A flat seal is wanted between a motor's power receptacle and the metal housing below it. The joint must hold IP67 against coolant and oil on a warm motor.

Measure from the receptacle's centre. Its flange is 32.5 mm square, with M3 screws on a 24.6 mm square, and a round tail 20 mm across passes down through a 21 mm hole in the housing. The housing's top is 32.6 mm square. Round each screw it has a metal stop 0.8 mm high, which fills the corner: the stop's inner edges lie 9.6 mm from the centre lines and are rounded at 2.7 mm about the screw. The flange lands on these four stops, so the gap is always 0.8 mm. We use 20,000 a year.

Since the stops fix the gap at 0.8 mm, the sheet's thickness alone sets the squeeze. I take 1 mm NBR of 50 Shore A, which is pressed by a fifth and stands oil and coolant. Ordinary 1 mm sheet can come 0.2 mm thin, which would leave no squeeze at all, so the order must hold it to ±0.1 mm: the squeeze then stays between 11% and 27%. The shape is flat, so a steel-rule die cuts it from sheet at almost no tooling cost.

The bore is 20.4 mm, 0.2 mm clear of the tail all round. The corners are cut back by the same 0.2 mm from the stops, so no rubber gets under the metal contact. The screws then lie outside the seal and need no holes in it. The narrowest pressed band, between the housing's hole and a stop, is still about 4.0 mm wide. The outside is 33.6 mm square and shows by 0.55 mm round the flange.

The model, in FreeCAD:

```python
"""Power receptacle gasket."""

import FreeCAD as App
import Part
from FreeCAD import Vector
from math import cos, radians, sin, tan

GASKET_T = 1
STOP_R, STOP_PLAY = 2.7, 0.2  # round each screw a bare metal stop stands through the gasket, and sets its squeeze
POWER = dict(pitch=24.6, tail=20, gasket=33.6)  # MIL-DTL-5015 MS3102 16S-8P, 1-20 UNEF


def turned(point, angle):
    """A point (x, y, and perhaps a corner radius) turned about the origin."""
    c, s = cos(radians(angle)), sin(radians(angle))
    return (point[0] * c - point[1] * s, point[0] * s + point[1] * c, *point[2:])


def around(points, count, start=0):
    return [turned(p, start + 360 * k / count) for k in range(count) for p in points]


def square_of(pitch):
    return around([(pitch / 2, pitch / 2)], 4)


def blend(before, corner, after):
    """Where the radius of a corner starts, its middle, and where it ends."""
    at = Vector(*corner[:2])
    u, v = (Vector(*before[:2]) - at).normalize(), (Vector(*after[:2]) - at).normalize()
    half = u.getAngle(v) / 2
    reach = corner[2] / tan(half)
    return [at + u * reach, at + (u + v).normalize() * (corner[2] * (1 / sin(half) - 1)), at + v * reach]


def outline(points):
    """A face from corners (x, y, radius)."""
    corners = [blend(points[k - 1], p, points[(k + 1) % len(points)]) for k, p in enumerate(points)]
    edges = []
    for corner, following in zip(corners, corners[1:] + corners[:1]):
        edges.append(Part.Arc(*corner).toShape())
        edges.append(Part.LineSegment(corner[-1], following[0]).toShape())
    return Part.Face(Part.Wire(edges))


def stop_corner(screw, reach, grow=0.0):
    """The plan of a stop in the first quadrant: from just inside a screw out to the corner reach."""
    r = STOP_R + grow
    x, y = screw[0] - r, screw[1] - r
    return [(x, reach[1]), (x, y, r), (reach[0], y), reach]


def receptacle_gasket_outline(sizes):
    """A square that stands proud of the flange, its corners cut back round the stops."""
    first, corner, last, _ = stop_corner(square_of(sizes["pitch"])[0], (sizes["gasket"] / 2, sizes["gasket"] / 2), STOP_PLAY)
    return around([(*last, 0.5), corner, (*first, 0.5)], 4)


sizes = POWER

gasket = outline(receptacle_gasket_outline(sizes)).extrude(Vector(0, 0, GASKET_T))
gasket = gasket.cut(Part.makeCylinder(sizes["tail"] / 2 + STOP_PLAY, GASKET_T))

result = gasket
Part.show(result)
```
